We need a cage to space and guide 30 barrel rollers in a pulley bearing, two rows of 15 staggered by half a pitch. Measure from the bearing's centre.

- **Rollers:** 24.8 mm in diameter and 25 mm long. Their middles are 77.57 mm out, on lines 12.5 degrees from the mid-plane; their axes are square to these, outer ends nearer the shaft.
- **Inner ring:** the cage is centred on a land 134 mm in diameter and 5 mm wide, at mid-width. A rib beyond each row stops the rollers' outer ends. Rollers slide in from those ends, one by one, through a filling notch in each rib.
- **Outer ring:** a sphere of 90 mm radius, whose mouth has a radius of 84.2 mm. The cage passes through it edgewise, with the pockets at both sides empty.

When the bearing is swung open, rollers must not drop outward. The cage carries none of the shaft's load and turns at about 42 rpm in grease, at up to 100 °C. Build rate: 3,000 a year.

One central ring with prongs on both sides leaves every pocket open at its outer end, where the rollers enter. The pockets are 25 mm holes along the rollers' axes, giving 0.2 mm of play. Outside the roller's axis their flanks close to an opening about 23 mm wide, so a roller can't drop outward. The floors lean with the rollers, 0.2 mm behind their inner ends, and turn level outside the roller's axis.

The cage is 163 mm across and 45 mm wide. Its sloped tips keep the corners 83.2 mm from the centre, 1 mm inside the mouth; square tips would catch. The prongs are still about 6 mm thick at their tips. A 3.5 mm web, bored to 134.3 mm, runs on the land.

Brass CC754S runs well on hard steel and casts readily. The ring is die-cast and turned all over; then the pockets are drilled and reamed in a jig and their floors milled.

The part in FreeCAD (millimetres):

```python
"""Cage."""

import math

import FreeCAD as App
import Part
from FreeCAD import Vector

SPHERE_R = 90  # the outer raceway; the inner raceways' profile has the same radius
LAND_D = 134  # between the raceways, clear of the barrels; the cage runs on it
ROLLERS = 15  # in each row, evenly spaced
POCKET_D, POCKET_PLAY = 25, 0.2  # the cage's pocket, reamed H7, wraps the roller and keeps it when the set is swung out
ROLLER_D = POCKET_D - POCKET_PLAY
ROLLER_L = 25
CONTACT = 12.5  # degrees
GAP = 0.03  # at each raceway: radial clearance 0.12, class C3 of ISO 5753, set by the choice of the rollers' grade
FLOOR_PLAY = 0.2
CAGE_D, CAGE_W = 163, 45
TIP_LONG, TIP_DROP = 6, 1.5  # the slope at a prong's tip
PRONG_BORE = 142
WEB_W, WEB_ROOT, WEB_BORE = 3.5, 0.5, LAND_D + 0.3  # the web that centres the cage on the land
SPINE_W = 8.5  # between the rows; a pocket's leaning floor turns level outside the roller's axis
CENTRE_R = SPHERE_R - GAP - ROLLER_D / 2  # from the bearing's centre to a roller's, and on to the centre of its inner raceway's arc
TO_FLOOR = ROLLER_L / 2 + FLOOR_PLAY
# a roller's seat: Z along it, X toward the sphere
ROW = (
    App.Placement(Vector(0, 0, 0), App.Rotation(Vector(0, 1, 0), -CONTACT))
    * App.Placement(Vector(CENTRE_R, 0, 0), App.Rotation())
)

above_spine = Part.makeBox(2 * CAGE_D, 2 * CAGE_D, CAGE_W, Vector(-CAGE_D, -CAGE_D, SPINE_W / 2))
bore = Part.makeCylinder(POCKET_D / 2, 2 * ROLLER_L, Vector(0, 0, -ROLLER_L))
bore.Placement = ROW
seat = Part.makeCylinder(POCKET_D / 2, 2 * TO_FLOOR, Vector(0, 0, -TO_FLOOR))
seat.Placement = ROW
pocket = bore.common(above_spine).fuse(seat).removeSplitter()
pockets = Part.makeCompound([
    pocket.rotated(Vector(0, 0, 0), Vector(0, 0, 1), i * 360 / ROLLERS)
    for i in range(ROLLERS)
])

outline = Part.makePolygon([
    Vector(PRONG_BORE / 2 - WEB_ROOT, 0, WEB_W / 2),
    Vector(WEB_BORE / 2, 0, WEB_W / 2),
    Vector(WEB_BORE / 2, 0, 0),
    Vector(CAGE_D / 2, 0, 0),
    Vector(CAGE_D / 2, 0, CAGE_W / 2 - TIP_LONG),
    Vector(CAGE_D / 2 - TIP_DROP, 0, CAGE_W / 2),
    Vector(PRONG_BORE / 2, 0, CAGE_W / 2),
    Vector(PRONG_BORE / 2, 0, WEB_W / 2 + WEB_ROOT),
])
to_mid = WEB_ROOT * (1 - math.sqrt(0.5))
root = Part.Arc(
    Vector(PRONG_BORE / 2, 0, WEB_W / 2 + WEB_ROOT),
    Vector(PRONG_BORE / 2 - to_mid, 0, WEB_W / 2 + to_mid),
    Vector(PRONG_BORE / 2 - WEB_ROOT, 0, WEB_W / 2),
).toShape()
half = Part.Face(Part.Wire(outline.Edges + [root])).revolve(Vector(0, 0, 0), Vector(0, 0, 1), 360)

cage = half.fuse(half.mirror(Vector(0, 0, 0), Vector(0, 0, 1))).removeSplitter()
cage = cage.cut(pockets)
cage = cage.cut(pockets.rotated(Vector(0, 0, 0), Vector(0, 1, 0), 180))  # with an odd count, the second row falls half a pitch from the first

result = cage.removeSplitter()
Part.show(result)
```
